Beside a gantry's base, a cable chain 27 mm wide lies down and lifts off as the beam travels, and it needs a floor from its fixed end to at least 450 mm; three 16 mm panel sockets with 18 mm nuts must face forward near its front end. Taking x from the base profile's side, y from the motor's flange and z from the table, the chain runs along x = 37.5 with an M4 end screw at y = 100, and two supports with tops at z = 5.5 offer M3 threads at x = 17, y = 42, 54, 394 and 406. The motor fills the space up to x = 8.5 ahead of the sockets, a hand may push down with 100 N between the supports, and 300 trays are made a year.

One sheet can be floor, fixing ears and socket wall at once, so the tray is laser cut from 1.5 mm S355 and bent.

The supports are 352 mm apart. A flat strip 28 mm wide would see 100 x 352 / 4 / (28 x 1.5² / 6) = 840 MPa and fold. A lip 9.5 mm high along one edge brings this to roughly 240 MPa, under the 355 MPa yield. The right lip runs unbroken from y = 85 to the end. A left one beside it, from y = 144 to 333, lowers the stress in the middle further, and the two guide the chain from both sides, with 3 mm of play. If the lip changed sides instead, the flat floor alone would see up to 100 x 96 x 256 / 352 / (28 x 1.5² / 6) = 665 MPa there, 1.9 times the yield stress, and a full push could bend it for good before the table stops it. With the right lip running past, the stress at the left one's ends is at most roughly 190 MPa. Ahead of the lips, the flat floor sees up to 100 x 37 x 315 / 352 / (28 x 1.5² / 6) = 315 MPa, also under the yield, so the tray bears the 100 N push.

The front widens into an apron with an upturned wall. Its three 16.2 mm holes are 29 mm apart, which leaves fingers room around the plugs, and the first lies well clear of the motor.

A clinch nut in a 5.4 mm hole takes the chain's screw, since the underside can't be reached once the tray is fitted. The finish is zinc.

The model, in FreeCAD:

```python
"""Chain tray, in the base module's frame: x from the middle of its 40 mm wide profile (20 mm more than from its side),
y from the motor's flange, z from the tray's underside, which lies 5.5 mm above the table."""

import math

import FreeCAD as App
import Part
from FreeCAD import Vector

M3_CLEAR = 3.4
SPAN = 468
FIXED_END_SCREW = 19
X_CHAIN_X = 291.5
X_CHAIN_FIXED = 119
TRAY_T, CORNER_R = 1.5, 2
BEND_R = 2.5  # S355 takes 1.5 thicknesses
TRAY_Z, TRAY_END, TRAY_FLOOR, LIP_H = 5.5, 480, 28, 9.5
LIPS = [(-1, 144, 333), (1, 85, TRAY_END)]  # side, from, to; the right one is unbroken, to bear a push
TRAY_X = X_CHAIN_X - SPAN / 2
PANEL_Y, PANEL_TOP, PANEL_MARGIN, APRON_END = 28, 31.5, 12, 60
SOCKETS_X, SOCKET_Z, SOCKET_HOLE = (48, 77, 106), 20.5, 16.2  # GX16
TRAY_ARM_W = 24
TRAY_ARM_PITCH = 12
TRAY_ARMS_Y, EAR_X, EAR_SCREW_X = (48, 400), 31, 37
CLINCH_HOLE = 5.4
BEND_OUT = BEND_R + TRAY_T
PANEL_X = SOCKETS_X[0] - PANEL_MARGIN


def bent(heel, inward, foot, leg, run):
    """A sheet angle: its heel at a point, foot along inward, leg upward, extruded by run; the leg's top corners are round."""
    def at(a, h):
        return heel + inward * a + Vector(0, 0, h)

    outer = BEND_OUT - BEND_OUT * math.sqrt(0.5)
    inner = BEND_OUT - BEND_R * math.sqrt(0.5)
    profile = Part.Wire([
        Part.makeLine(at(foot, 0), at(BEND_OUT, 0)),
        Part.Arc(at(BEND_OUT, 0), at(outer, outer), at(0, BEND_OUT)).toShape(),
        Part.makeLine(at(0, BEND_OUT), at(0, leg)),
        Part.makeLine(at(0, leg), at(TRAY_T, leg)),
        Part.makeLine(at(TRAY_T, leg), at(TRAY_T, BEND_OUT)),
        Part.Arc(at(TRAY_T, BEND_OUT), at(inner, inner), at(BEND_OUT, TRAY_T)).toShape(),
        Part.makeLine(at(BEND_OUT, TRAY_T), at(foot, TRAY_T)),
        Part.makeLine(at(foot, TRAY_T), at(foot, 0)),
    ])
    angle = Part.Face(profile).extrude(run)
    corners = [e for e in angle.Edges if abs(e.CenterOfMass.z - leg) < 0.01 and abs(e.Length - TRAY_T) < 0.01]
    return angle.makeFillet(CORNER_R, corners)


def ear_holes(arms):
    return [(EAR_SCREW_X, y + s * TRAY_ARM_PITCH / 2) for y in arms for s in (-1, 1)]


def socket_panel(sockets, height):
    """An apron that lies so high above the table, with an upturned wall for GX16 sockets."""
    right = sockets[-1] + PANEL_MARGIN
    panel = bent(Vector(PANEL_X, PANEL_Y, 0), Vector(0, 1, 0), APRON_END - PANEL_Y, PANEL_TOP - height, Vector(right - PANEL_X, 0, 0))
    holes = [Part.makeCylinder(SOCKET_HOLE / 2, TRAY_T + 2, Vector(x, PANEL_Y - 1, SOCKET_Z - height), Vector(0, 1, 0)) for x in sockets]
    return panel.cut(holes)


apron = socket_panel(SOCKETS_X, TRAY_Z)
# the lips' feet reach to the middle of the floor
lip_foot = TRAY_FLOOR / 2 + BEND_OUT
lips = [bent(Vector(TRAY_X + side * lip_foot, a, 0), Vector(-side, 0, 0), lip_foot, LIP_H, Vector(0, b - a, 0)) for side, a, b in LIPS]
floor = Part.makeBox(TRAY_FLOOR, TRAY_END - APRON_END, TRAY_T, Vector(TRAY_X - TRAY_FLOOR / 2, APRON_END, 0))
arms = [Part.makeBox(TRAY_X - EAR_X, TRAY_ARM_W, TRAY_T, Vector(EAR_X, y - TRAY_ARM_W / 2, 0)) for y in TRAY_ARMS_Y]
tray = floor.multiFuse([*arms, apron, *lips]).removeSplitter()

holes = [Part.makeCylinder(M3_CLEAR / 2, TRAY_T + 2, Vector(x, y, -1)) for x, y in ear_holes(TRAY_ARMS_Y)]
holes.append(Part.makeCylinder(CLINCH_HOLE / 2, TRAY_T + 2, Vector(TRAY_X, X_CHAIN_FIXED - FIXED_END_SCREW, -1)))

result = tray.cut(holes)
Part.show(result)
```
